Staff swap a robot's battery several times a day, pushing its front through an opening in an upright plate. Something must guide and carry it at each corner.

- Battery: 2.7 kg, 144 mm wide and 128 mm high, corners rounded to 8 mm. It slides square to the plate, and its middle comes to rest 25 mm outside it. Only its front 17 mm, which is 2 mm smaller on every side, enters the opening.
- Plate: aluminium, 4 mm thick, and can be tapped.
- A shell leaves 39 mm of room outside the plate at the corners.
- The battery must slide freely by hand, yet not rattle through more than half a millimetre.
- Jolts of 5 g while walking: 132 N, shared by the two lower corners.
- Four corners on each robot, 3,600 pieces a year.

An angle that wraps a corner guides the battery both sideways and up and down. Each rail has two 20 mm legs, 10 mm thick, and an inner radius of 8 mm like the battery's. It stands 31 mm out from the plate, and its sliding faces reach 28.5 mm, which takes them past the battery's middle. The screw heads reach 35 mm, and stay 4 mm inside the shell. Set 0.15 mm off the battery on each face, the rails leave 0.3 mm of play in all. Their screw holes let each rail shift 0.25 mm either way, which could pinch the battery by 0.2 mm or leave it 0.8 mm of play. So the screws are tightened with the rails held against a block 144.3 mm wide and 128.3 mm high, its corners rounded to 8 mm.

The section is symmetrical about its diagonal, screw holes included, so one piece turned round fits all four corners. Two M4 × 35 screws run through its whole length and 4 mm into the plate, the plate's full thickness. At 66 N a rail the load is small; the leg's thickness comes from its outer end, where a 2.5 mm chamfer, a 7 mm screw head and 0.5 mm of rim lie side by side. The 4.5 mm screw hole leaves 1.75 mm on its outer side.

The chamfer runs along the inner edge of the rail's outer end. On a square end the battery would catch: the step behind its narrower front arrives up to 2 mm low. To keep the chamfer clear of the screw heads, the holes stand 6 mm off the rail's inner faces. The plate's designer is asked to move the tapped holes to match, from 4 to 6 mm off those faces.

6061-T6 is strong enough and mills cleanly. Black anodising gives the sliding faces a hard skin.

The part in FreeCAD (millimetres):

```python
"""Battery rail. It stands on the plate's outer face at z = 0, with Z pointing out of the plate; the battery lies toward -X and -Y."""

import math
import FreeCAD as App
import Part
from FreeCAD import Vector


def outline(*corners, z=0.0):
    """A polygon through corners (x, y) or (x, y, fillet radius), at height z."""
    points, edges, ends = [Vector(c[0], c[1], z) for c in corners], [], []
    for k, corner in enumerate(corners):
        p = points[k]
        into = (p - points[k - 1]).normalize()
        out = (points[(k + 1) % len(points)] - p).normalize()
        turn = into.getAngle(out)
        r = corner[2] if len(corner) > 2 else 0
        reach = r * math.tan(turn / 2)
        middle = p + (out - into).normalize() * (r / math.cos(turn / 2) - r) if r else None
        ends.append((p - into * reach, middle, p + out * reach))
    for k, (start, middle, end) in enumerate(ends):
        edges.append(Part.LineSegment(ends[k - 1][2], start).toShape())
        if middle is not None:
            edges.append(Part.Arc(start, middle, end).toShape())
    return Part.Wire(edges)


RAIL = (31, 20, 10)
BATTERY_CORNER = 8
RAIL_MOUTH, RAIL_HOLE = 2.5, 6  # chamfer that lifts the battery's step into the rail; the holes' distance from the inner faces, which keeps the heads clear of it
RAIL_SCREWS = [(RAIL_HOLE, 5 - RAIL[1]), (5 - RAIL[1], RAIL_HOLE)]
CLEARANCE = 4.5  # M4 clearance hole

length, leg, thick = RAIL
profile = outline((-leg, 0, 1), (0, 0, BATTERY_CORNER), (0, -leg, 1), (thick, -leg, 3), (thick, thick, BATTERY_CORNER + 2 * thick - 4), (-leg, thick, 3))
rail = Part.Face(profile).extrude(Vector(0, 0, length))

holes = [Part.makeCylinder(CLEARANCE / 2, length, Vector(x, y, 0)) for x, y in RAIL_SCREWS]
rail = rail.cut(holes)

mouth = [
    outline((g, g, BATTERY_CORNER + g), (-2 * leg, g), (-2 * leg, -2 * leg), (g, -2 * leg), z=length - RAIL_MOUTH + g)
    for g in (-1, RAIL_MOUTH + 1)
]  # runs 1 mm past the chamfer at both ends
rail = rail.cut(Part.makeLoft(mouth, True, True))

result = rail
Part.show(result)
```
